A drone's nose camera tilts between two upright cheeks, and this is one of them; 4,000 are needed a year. Measured from the tilt axis (x aft, y up, mm), it stands on a floor plate at y = −13.35 whose front edge is at x = −16.5, with slots 3.3 × 8.3 mm and 2.5 mm deep at x = −6 and 12, and under a deck at y = 18.65 with a pocket of the same plan, 1.6 mm deep, at x = 6. A soft insert that holds the camera sits in it without turning, five-sided with corners at (−7.5, 0), (−4.5, ±6) and (7, ±5); the lens, 14 mm across, reaches 19 mm forward and should be guarded in a crash. In flight the camera is tilted 0 to 35° up.

The slots set the thickness: 3 mm carbon laminate, routed flat, leaves 0.3 mm of play.

Two foot tabs, 2.3 mm long, stay just inside the floor plate, and one top tab, 1.4 mm long, stops short of the pocket's end. The shoulders beside the tabs therefore carry the load and set the height, and no screws are needed. Where a shoulder meets a tab the cutter would leave a radius, so it dips in with a 2 mm hole.

The nose runs forward of the lens: with the camera level, its edge is about 1.4 mm ahead of the lens's upper rim and more below that. Tilted up by more than about 13°, the upper rim stands out, by 3 mm at 35°, so over most of the flying range the lens isn't guarded as it should be. The nose's upper edge must go further out: in `CHEEK_NOSE` one corner, `(-12, CHEEK_TOP, 1)`, has to replace the first two. The rim swings at 20.2 mm from the tilt axis and the new edge passes that axis at 21.0 mm, so the lens stays 0.8 mm inside at every tilt in flight. The view hardly suffers: the added piece stands at most about 2 mm ahead of the lens, where the nose already stands 5 mm ahead beside the axis of a level one. The nose also hooks down in front of the floor plate, 0.5 mm from its edge. The tabs have only 0.15 mm of play fore and aft, so they take a frontal blow first. The hook is a second stop: it meets the plate once they have crushed by 0.35 mm, and at first with little more than an edge, as its relief hole takes most of its face.

The five-sided opening keys the insert. A window in the nose saves a little mass.

The model, in FreeCAD:

```python
"""Camera plate."""

import math
import FreeCAD as App
import Part
from FreeCAD import Vector

PLATE_T = 2.5
ARM_T = 7.5
BUTTON_H = 1.65
SHORT_STANDOFF = 22
Z_BOTTOM = BUTTON_H
Z_ARM = Z_BOTTOM + PLATE_T
Z_MIDDLE = Z_ARM + ARM_T
Z_BAY = Z_MIDDLE + PLATE_T
Z_DECK = Z_BAY + SHORT_STANDOFF
CORNER_R = 1.1  # inside corners left by the cutter
CAMERA_Z = 17.5
CHEEK_T = 3
CHEEK_FOOT, CHEEK_TOP = Z_ARM - CAMERA_Z, Z_DECK - CAMERA_Z
TAB_L = 8
TOP_TAB_H = 1.4
FOOT_TAB_H = 2.3
RELIEF_D, RELIEF_INSET = 2, 0.65  # the cutter dips into each square inside corner
FOOT_TABS, TOP_TAB = (-6, 12), 6
CHEEK_HOOK, CHEEK_CHIN, CHEEK_REAR = -17, -15.3, 20  # the nose hooks down in front of the bottom plate
CHEEK_NOSE = [(-6, CHEEK_TOP, 1), (-7.5, 15, 2), (-18.5, 10.5, 3), (-27, -5.5, 2), (-23, CHEEK_CHIN, 2), (CHEEK_HOOK, CHEEK_CHIN, 0.5)]
CHEEK_WINDOW = [(-10, 9.5, CORNER_R), (-15.5, 7, CORNER_R), (-22, -5, CORNER_R), (-19.5, -8, CORNER_R)]
INSERT_KEY = [(-7.5, 0, 1.5), (-4.5, -6, 1.5), (7, -5, 1.5), (7, 5, 1.5), (-4.5, 6, 1.5)]


def tab(middle, edge, height):
    """A tab on the level edge of an anticlockwise outline."""
    way = -1 if height > 0 else 1
    a, b = middle - way * TAB_L / 2, middle + way * TAB_L / 2
    return [(a, edge, 0), (a, edge + height, 0), (b, edge + height, 0), (b, edge, 0)]


CHEEK_OUTLINE = (CHEEK_NOSE + [(CHEEK_HOOK, CHEEK_FOOT, 0)] + [c for at in FOOT_TABS for c in tab(at, CHEEK_FOOT, -FOOT_TAB_H)]
                 + [(CHEEK_REAR, CHEEK_FOOT, 1), (CHEEK_REAR - 5, 1, 10), (CHEEK_REAR - 2, CHEEK_TOP, 1)] + tab(TOP_TAB, CHEEK_TOP, TOP_TAB_H))
CHEEK_RELIEFS = [(at + side * (TAB_L / 2 + RELIEF_INSET), edge + way * RELIEF_INSET)
                 for at, edge, way in [(TOP_TAB, CHEEK_TOP, 1)] + [(at, CHEEK_FOOT, -1) for at in FOOT_TABS] for side in (1, -1)] + [(CHEEK_HOOK + RELIEF_INSET, CHEEK_FOOT - RELIEF_INSET)]


def outline(corners):
    """A face through the corners, each rounded to its own radius."""
    points = [Vector(x, y, 0) for x, y, _ in corners]
    bends = []  # start, middle and end of the arc at each corner
    for i, (_, _, radius) in enumerate(corners):
        p = points[i]
        if not radius:
            bends.append((p, p, p))
            continue
        u = (points[i - 1] - p).normalize()
        v = (points[(i + 1) % len(points)] - p).normalize()
        half = u.getAngle(v) / 2
        setback = radius / math.tan(half)
        middle = p + (u + v).normalize() * (radius / math.sin(half) - radius)
        bends.append((p + u * setback, middle, p + v * setback))

    edges = []
    for i, (start, middle, end) in enumerate(bends):
        edges.append(Part.LineSegment(bends[i - 1][2], start).toShape())
        if corners[i][2]:
            edges.append(Part.Arc(start, middle, end).toShape())
    return Part.Face(Part.Wire(edges))


corners = CHEEK_OUTLINE
thickness = CHEEK_T
windows = [CHEEK_WINDOW, INSERT_KEY]
holes = {RELIEF_D: CHEEK_RELIEFS}

piece = outline(corners).extrude(Vector(0, 0, thickness))
for window in windows:
    piece = piece.cut(outline(window).extrude(Vector(0, 0, thickness)))
for d, places in holes.items():
    for x, y in places:
        piece = piece.cut(Part.makeCylinder(d / 2, thickness + 2, Vector(x, y, -1)))

result = piece.removeSplitter()
Part.show(result)
```
